In a squeeze-operated wooden claw, four fingers pull on a bar, and the bar pulls a flat yoke toward the palm. This part is the bar's upright core and carries the pull into the yoke.

Datum: middle of the bar, and the underside of its lower flange.

- Lower flange from 0 to 3 mm, upper flange from 13.5 to 16.5 mm. Both have mortises, 7 x 3 mm, at ±7.3 and ±21.9 mm, and end slots from ±31 mm outward.
- Yoke: 3 mm thick, in the same plane as this part. Its legs' inner edges are at ±40 mm. Each leg has a pocket out to ±42.5 mm, from 0 to 8.9 mm high, closed above.
- Load: the fingers push the lower flange upward with 50 N in normal use and 150 N in a hard squeeze.
- No glue; it goes into the yoke sideways.

1,500 a year.

The yoke's pockets are closed above, so this piece can hang its load on them. It is laser-cut from 3 mm plywood to lie flush in the yoke.

Each end has a nose 2.5 mm long and 9 mm high, 0.1 mm tight in its pocket. At 150 N each takes 75 N: 75/(2.5 × 3) = 10 MPa of bearing and 75/(9 × 3) = 2.8 MPa of shear. Behind the nose is a solid post 3.5 mm wide, and the ends run on through the slots of both flanges, which then keep the web in the yoke's plane.

Between the flanges the web is 10.5 mm high. Eight tenons fix them. Nine triangular windows, and half a one at each end, make a lattice with 2.5 mm chords and diagonals 2.8 mm wide.

The lattice is the weak place. I estimate about 6 MPa of shear across the grain at 150 N, and trust it only to about 100 N until it is tested.

The model, in build123d:

```python
"""Finger web. Its two noses take the fingers' pull into the yoke; the flanges' forks keep them there.

Drawn flat, with y upward from the web's mid-height, 8.25 above the underside of the lower flange.
FINGER_Z alone counts from 56 below that underside; only its difference is used.
"""

from build123d import *

SHEET = 3
LEAD = 0.6  # lead-in on tenons
SIDES = (-1, 1)
LATTICE_PITCH, LATTICE_BASE, LATTICE_H, LATTICE_R = 7.3, 7.8, 5.5, 0.5
FINGER_Z = (59, 69.5)  # between the flanges
FLANGE_SLOT_X = 31
BAR_TENON, BAR_TRIANGLES = 7, 11
WEB_END_X, NOSE_X, NOSE_H = 40, 42.5, 9  # each end of the finger web is a solid post, and hooks into a leg of the yoke


def turned(angles):
    return Locations([Rot(0, 0, angle) for angle in angles])


def mirrored(half):
    """A closed outline from its right half, which is given from bottom to top."""
    return [*half, *[(-x, y) for x, y in reversed(half) if x]]


def block(x0, x1, y0, y1):
    return Pos((x0 + x1) / 2, (y0 + y1) / 2) * Face.make_rect(abs(x1 - x0), abs(y1 - y0))


def tenon(width, length=SHEET):
    """Stands on the origin along +y, with a lead-in at its end."""
    half = [(width / 2, 0), (width / 2, length - LEAD), (width / 2 - LEAD / 2, length)]
    return Face(Wire.make_polygon(mirrored(half)))


def lattice(count, first):
    """A row of triangles about the origin that point up and down in turn; first: 1 up, -1 down."""
    row = []
    for k in range(count):
        x, up = (k - (count - 1) / 2) * LATTICE_PITCH, first * (-1) ** k * LATTICE_H / 2
        triangle = Face(Wire.make_polygon([(x - LATTICE_BASE / 2, -up), (x + LATTICE_BASE / 2, -up), (x, up)]))
        row.append(triangle.fillet_2d(LATTICE_R, triangle.vertices()))
    return row


BAR_TENONS_X = [k * LATTICE_PITCH for k in (-3, -1, 1, 3)]


def bar_web(height, end, first):
    """The lattice between two flanges, with its tenons; it ends in half a triangle and a solid post."""
    with BuildSketch() as web:
        Rectangle(2 * end, height)
        add(lattice(BAR_TRIANGLES, first), mode=Mode.SUBTRACT)
        with turned((0, 180)):
            add(block(BAR_TRIANGLES // 2 * LATTICE_PITCH, end, -height / 2, height / 2))
            with Locations([(x, height / 2) for x in BAR_TENONS_X]):
                add(tenon(BAR_TENON))
            for side in SIDES:
                add(block(side * FLANGE_SLOT_X, side * end, height / 2, height / 2 + SHEET))
    return web.sketch


height = FINGER_Z[1] - FINGER_Z[0]
bottom = -height / 2 - SHEET
with BuildPart() as web:
    with BuildSketch():
        add(bar_web(height, WEB_END_X, -1))
        for side in SIDES:
            add(block(side * WEB_END_X, side * NOSE_X, bottom, bottom + NOSE_H))
    extrude(amount=SHEET)

result = web.part
```
